Behind the front bumper of a robot vacuum cleaner an infrared pair looks ahead for obstacles, and it needs a window that hides it from view. The bumper's skin is round about a vertical axis: 183.6 mm in radius at 11.7 mm above the floor, leaning in 0.6° up to 58 mm, then rolling inward with a 30 mm radius. Seen from the front, the window's seat is an ellipse 108.3 mm wide and 45.3 mm high, centred 58 mm above the floor. It is sunk 0.9 mm into the skin, with a ledge round an opening of 102 × 39 mm. The robot runs into furniture all day, with knocks up to 30 N. 50,000 windows are needed a year.

Polycarbonate suits both demands: it takes knocks, and it can be dyed dark to the eye yet clear to infrared. The skin curves both ways over the upper half, so a flat or simply bent sheet wouldn't fit the seat. The window is injection moulded, and the halves part along the middle of its curved wall.

It is 108 × 45 mm, which leaves 0.15 mm round the edge. The wall is 1.55 mm thick and follows the bumper's own curve. Of that, 0.85 mm lies in the seat, with 0.05 mm left for glue, and 0.7 mm stands proud. The window therefore touches a wall before the bumper's skin does, which is another reason for PC. The ledge, about 3 mm wide, backs it all round, so a knock presses it onto its seat and doesn't peel the glue.

The model, in OpenSCAD:

```openscad
// Bumper window.

$fn = 360;

RIB_DRAFT = 0.6;
SHOULDER = 30;
BUMPER_R = 183.6;
BUMPER_Z = [11.7, 88];
VISOR_Z = 58;
VISOR = [54, 22.5];

CORE_R = 100;      // the section starts here, well behind the window
SWEEP = 44;        // degrees of bumper, a little wider than the window
ARC_STEPS = 45;

function lean(height, draft = RIB_DRAFT) = abs(height) * tan(draft);

// The bumper's section, so far inside its skin.
module bumper_section(inset) {
    foot = BUMPER_Z[0];
    top = BUMPER_Z[1];
    r = SHOULDER - inset;
    knee = [BUMPER_R - lean(top - SHOULDER - foot) - SHOULDER, top - SHOULDER];
    polygon(concat(
        [[CORE_R, top - inset], [CORE_R, foot - inset], [BUMPER_R - inset, foot - inset]],
        [for (i = [0 : ARC_STEPS])
            let (a = RIB_DRAFT + (90 - RIB_DRAFT) * i / ARC_STEPS)
            knee + r * [cos(a), sin(a)]]
    ));
}

module visor_prism() {
    translate([0, -150, VISOR_Z])
        rotate([90, 0, 0])
            linear_extrude(height = 70)
                scale([1, VISOR[1] / VISOR[0]])
                    circle(r = VISOR[0]);
}

module window() {
    intersection() {
        visor_prism();
        rotate([0, 0, 270 - SWEEP / 2])
            rotate_extrude(angle = SWEEP)
                difference() {
                    bumper_section(-0.7);
                    bumper_section(0.85);
                }
    }
}

window();
```
